Design the fork that catches a motorcycle's swingarm spool on a paddock stand. The spool's groove is 12 to 20 mm in diameter and at least 8 mm wide.

The fork sits on the end of a 14 mm square mild steel bar that runs across the stand. The bar ends in a spigot 10 mm in diameter and 5.5 mm long. From the bar's axis, the parked spool's centre should be 30 to 45 mm up and up to 20 mm to the rear.

To pick up the bike, the stand is tipped forward by a little over 60° and rolled in from behind, so the fork has to get under the spool and lead it home. It then swings upright under load. Each fork takes 750 N, overload included. It gets wet, and hands touch it. 4,000 a year.

A flat plate that runs in the groove does the job. I use 4 mm S235, half the narrowest groove, because it welds to the steel bar. It is laser cut, tumbled to take off the sharp edges, and zinc plated after welding.

The throat is 26 mm wide with a round floor, 6 mm over the largest groove. A spool rests in it 34 to 38 mm above the bar and 9.5 mm behind it.

The prongs differ. Tipped forward, the front one lies lowest, so it rises 43 mm above the throat's floor and acts as a ramp. The rear one then lies above the way in, so it rises only 20 mm and leaves the spool room to enter.

A 10.4 mm hole fits the spigot. At the bar's edge the plate is about 33 mm deep, and 750 N acting 31 mm away gives some 32 MPa there.

The model, in FreeCAD:

```python
"""Fork."""

import math

import FreeCAD as App
import Part
from FreeCAD import Vector

FORK_T, FORK_FOOT_R = 4, 11.5
FORK_HOLE = 10.4
THROAT_AT, THROAT_W = (9.5, 41), 26  # takes swingarm spools with grooves of 12 to 20
LONG_PRONG, SHORT_PRONG = (-2, 73), 50
FORK_SHOULDER, FORK_BELLY, FORK_HIP, FORK_BACK = (-15, 63), (-18, 33), (32.5, 37.5), (22, 12)
FORK_FOOT_ARC = (205, 320)


def line(start, end):
    return Part.LineSegment(Vector(*start, 0), Vector(*end, 0)).toShape()


def arc(start, middle, end):
    return Part.Arc(Vector(*start, 0), Vector(*middle, 0), Vector(*end, 0)).toShape()


x, y = THROAT_AT
front, rear = (x - THROAT_W / 2, y), (x + THROAT_W / 2, y)
toe, heel = (
    (FORK_FOOT_R * math.cos(math.radians(angle)), FORK_FOOT_R * math.sin(math.radians(angle)))
    for angle in FORK_FOOT_ARC
)
tips = [LONG_PRONG, (rear[0], SHORT_PRONG)]
outline = Part.Wire(
    [
        arc(toe, FORK_BELLY, FORK_SHOULDER),
        line(FORK_SHOULDER, tips[0]),
        line(tips[0], front),
        arc(front, (x, y - THROAT_W / 2), rear),
        line(rear, tips[1]),
        line(tips[1], FORK_HIP),
        arc(FORK_HIP, FORK_BACK, heel),
        arc(heel, (0, -FORK_FOOT_R), toe),
    ]
)
fork = Part.Face(outline).extrude(Vector(0, 0, FORK_T))
fork = fork.cut(Part.makeCylinder(FORK_HOLE / 2, FORK_T))
for corner, radius in ((tips[0], 2), (tips[1], 1.2), (FORK_SHOULDER, 2), (FORK_HIP, 6)):
    middle = Vector(*corner, FORK_T / 2)
    edge = min(fork.Edges, key=lambda e: e.CenterOfMass.distanceToPoint(middle))
    fork = fork.makeFillet(radius, [edge])

result = fork
Part.show(result)
```
